Requirements for the top closure of a hollow upright that carries oil fittings. Datum: the middle of the upright's section; x points forward, y to the left seen from behind.

- The upright is 24 mm (x) by 75 mm (y), with 4 mm corners and up to 0.3 mm oversize. The part must locate its upper end.
- Two M6 tie rods at x -1.5, y ±31 pull the part down with about 1 kN each; their round nuts are 10 mm across.
- A vent post, 18 mm across and 105 mm tall, rises behind the upright at x -29, y 20. The part is lowered over it and should surround it without touching, as the post gets hot.
- A manifold's top lies 3.5 mm below the upright's end, behind it.
- Hands and hoses brush past, so no sharp corners.
- Quantity: 200 a year.

The cap has to clamp the upright and reach round the post, so in plan it is an L: 28 x 84 mm over the upright, with an ear 27 mm further back on the post's side. I mill it from aluminium bar, all holes in one set-up, then turn it over for the pocket. Casting would not save that machining.

The pocket is 2 mm deep with 0.4 mm of play a side, which takes an oversize extrusion, and a lead-in helps the blind fit. Thickness is 13 mm, so 11 mm remain under the nuts, close above the upright's walls.

The post's hole is 19.5 mm. Centred, that leaves 0.75 mm all round, so the hot post neither touches the cap nor loads it. The pocket's play lets the cap shift and turn by nearly 0.7 mm there, so the hole must be centred round the post before the nuts are tightened. Behind the hole 2.25 mm of metal remain, enough for an edge that carries nothing. All upright corners are rounded to 7 mm, which also suits the cutter in the inner corner. The outer edges of top and underside and the top rim of the post's hole each have a 0.4 mm chamfer, as hands can reach all three and would find any plain one sharp. Between chamfers, 1.45 mm of flat remain on top behind the hole, and 0.8 mm on the underside beside the pocket's lead-in.

The model, in CadQuery:

```python
"""Column cap, with z from its underside. The upright's middle is at x -90, y 0."""

import cadquery as cq

COLUMN_X = -90
COLUMN = (24, 75)
COLUMN_R = 4
TIE_X = -91.5
TIE_Y = 31
COLUMN_SUNK, COLUMN_PLAY, COLUMN_LEAD = 2, 0.4, 0.4  # the pocket takes an extrusion that is 0.3 over size
CAP = (-104, -76, 84)
CAP_EAR = (-131, -2)
CAP_T = 13
PORT_X, MANIFOLDS = -119, [(20, 360.5), (-11, 197)]  # the post's x, and as the first figure in the list its y; the others aren't used here
POST_HOLE = 19.5
CLEAR = {3: 3.4, 4: 4.5, 5: 5.5, 6: 6.6}

TIES = [(TIE_X, -TIE_Y), (TIE_X, TIE_Y)]


def column_pocket():
    return (
        cq.Workplane("XY", origin=(COLUMN_X, 0, 0))
        .rect(COLUMN[0] + 2 * COLUMN_PLAY, COLUMN[1] + 2 * COLUMN_PLAY)
        .extrude(COLUMN_SUNK)
        .edges("|Z")
        .fillet(COLUMN_R)
    )


def column_seat(body):
    """The pocket in the underside, with its lead-in"""
    body = body.cut(column_pocket())
    rim = body.faces("<Z").wires(cq.selectors.LengthNthSelector(0))
    return rim.edges().chamfer(COLUMN_LEAD)


x0, x1, width = CAP
cap = (
    cq.Workplane("XY")
    .polyline([(x1, -width / 2), (x1, width / 2), (CAP_EAR[0], width / 2), CAP_EAR, (x0, CAP_EAR[1]), (x0, -width / 2)])
    .close()
    .extrude(CAP_T)
    .edges("|Z")
    .fillet(7)
    .faces("<Z or >Z")  # underside and top, as hands reach both
    .edges()
    .chamfer(0.4)
)
cap = column_seat(cap)
cap = cap.faces(">Z").workplane(origin=(0, 0, 0)).pushPoints(TIES).hole(CLEAR[6])
cap = (
    cap.faces(">Z")
    .workplane(origin=(0, 0, 0))
    .pushPoints([(PORT_X, MANIFOLDS[0][0])])
    .cskHole(POST_HOLE, POST_HOLE + 2 * 0.4, 90)  # breaks the hole's top rim
)

result = cap
```
